- Tightens a phone clamp on the ball at the end of its arm, by hand.
- Distances are behind the clamp's back face. A round boss there has an outside thread of 21 mm by 2 mm pitch, 60° and 1 mm deep, up to 8 mm.
- Slits along the whole boss make four fingers, which end round the ball. Beyond the thread their outside is a cone, 15° to the axis, with a radius of 7.9 mm at its end, 14.4 mm back.
- The nut must press the fingers inward without touching the ball.
- The ball is 14 mm across and snaps in through the nut, which is already on the boss.
- When tight, leave at least 1.5 mm to the clamp's back.
- The phone's weight puts about 0.1 N·m on the joint.
- 200,000 a year, with no drilling or cutting after moulding.

An inside thread normally needs a core that unscrews, which is slow at this volume. Here the thread is three lugs of 60° each. A window behind each lug lets the mould reach its rear flank, so the ABS nut comes off in a straight pull.

The lugs overlap the boss's thread by 0.8 mm, ample for finger torque. Beyond them the bore narrows to a 15° cone that matches the fingers and closes them. The end hole is 15.5 mm across, so the 14 mm ball passes through.

The nut is 27 mm across and 13 mm long. Its near end stands 2.5 mm off the clamp, which leaves room to tighten further. Six hollows, 1 mm deep, give the fingers a hold and leave more than 1 mm of wall over the windows.

The part in FreeCAD (millimetres):

```python
"""Socket nut."""

import FreeCAD as App
import Part
from FreeCAD import Vector
from math import radians, tan

DRAFT = 1
PLAY = 0.1
SOCKET_M = 21
SOCKET_PITCH = 2
THREAD_DEPTH = 1
THREAD_PLAY = 0.2
FINGER_END, FINGER_R, FINGER_CONE = -14.4, 7.9, 15
COLLAR_D, COLLAR_LOBES, COLLAR_Z = 27, 6, (-2.5, -15.5)
LUGS, LUG_ARC, LUG_Z, CONE_Z = 3, 60, -5.5, -12.2  # the nut's thread is one turn in three lugs; mouth of its cone

ORIGIN, AXIS = Vector(0, 0, 0), Vector(0, 0, 1)


def section(corners):
    """Closed wire through the corners (r, z) in the XZ plane."""
    points = [Vector(r, 0, z) for r, z in corners]
    return Part.makePolygon(points + points[:1])


def turned(*corners, heading=90, arc=360):
    """A solid of revolution about z, from the corners (r, z) of its half section."""
    # at heading 90 the seam of a full turn falls in a finger hollow and between two lugs
    return Part.Face(section(corners)).revolve(ORIGIN, AXIS, arc).rotated(ORIGIN, AXIS, heading)


def lean(height, angle=DRAFT):
    return height * tan(radians(angle))


def finger_r(z):
    """Radius of the cone on which the nut closes the socket's fingers."""
    return FINGER_R + lean(z - FINGER_END, FINGER_CONE)


def thread_turn(r, z, heading=0, arc=360):
    """A 60 degree thread's ridge or groove with its narrow side at radius r; it rises from z at that heading."""
    deep, narrow = THREAD_DEPTH + 0.2, 0.21
    wide = narrow + lean(deep, 30)
    helix = Part.makeHelix(SOCKET_PITCH, SOCKET_PITCH * arc / 360, r)
    profile = section([(r, -narrow), (r + deep, -wide), (r + deep, wide), (r, narrow)])
    ridge = Part.Wire(helix.Edges).makePipeShell([profile], True, True)
    return ridge.rotated(ORIGIN, AXIS, heading).translated(Vector(0, 0, z))


def lug_window(heading):
    """Opening in the nut's back, through which the mould reaches the rear flank of a lug."""
    bore = SOCKET_M / 2 + THREAD_PLAY
    top, foot = LUG_Z + SOCKET_PITCH * (heading + LUG_ARC / 2) / 360, COLLAR_Z[1] - 1
    return turned(
        (bore - THREAD_DEPTH - 0.1, top), (bore - THREAD_DEPTH - 0.25, foot), (bore + 0.25, foot), (bore + 0.1, top),
        heading=heading, arc=LUG_ARC,
    )


def nut_room():
    mouth, end = COLLAR_Z
    bore = SOCKET_M / 2 + THREAD_PLAY
    return turned((0, mouth), (0, end + 0.5), (finger_r(end + 0.5), end + 0.5), (finger_r(CONE_Z), CONE_Z), (finger_r(CONE_Z) + 0.3, CONE_Z + 0.3),
                  (bore - 0.05, CONE_Z + 0.3), (bore + 0.05, mouth))


mouth, end = COLLAR_Z
hole = finger_r(end + 0.5)
draft = lean(mouth - end)

nut = turned((0, mouth), (0, end), (COLLAR_D / 2 - draft, end), (COLLAR_D / 2, mouth))
# finger hollows
hollow = turned((0, mouth), (0, end), (8 + draft, end), (8, mouth)).translated(Vector(COLLAR_D / 2 + 7, 0, 0))
for i in range(COLLAR_LOBES):
    nut = nut.cut(hollow.rotated(ORIGIN, AXIS, 30 + i * 360 / COLLAR_LOBES))
nut = nut.common(
    turned((0, mouth), (0, end), (COLLAR_D / 2 - 1.4, end), (COLLAR_D / 2 + 0.1, end + 2), (COLLAR_D / 2 + 0.1, mouth))
)
# its cone closes the fingers and stays clear of the ball
nut = nut.cut(nut_room())
nut = nut.cut(turned((0, end), (hole + 0.5, end), (hole, end + 0.5), (0, end + 0.5)))
for heading in range(0, 360, 360 // LUGS):
    nut = nut.cut(lug_window(heading))
for heading in range(0, 360, 360 // LUGS):
    nut = nut.fuse(
        thread_turn(SOCKET_M / 2 + THREAD_PLAY - THREAD_DEPTH, LUG_Z + SOCKET_PITCH * heading / 360 - PLAY, heading, LUG_ARC)
    )

result = nut
Part.show(result)
```
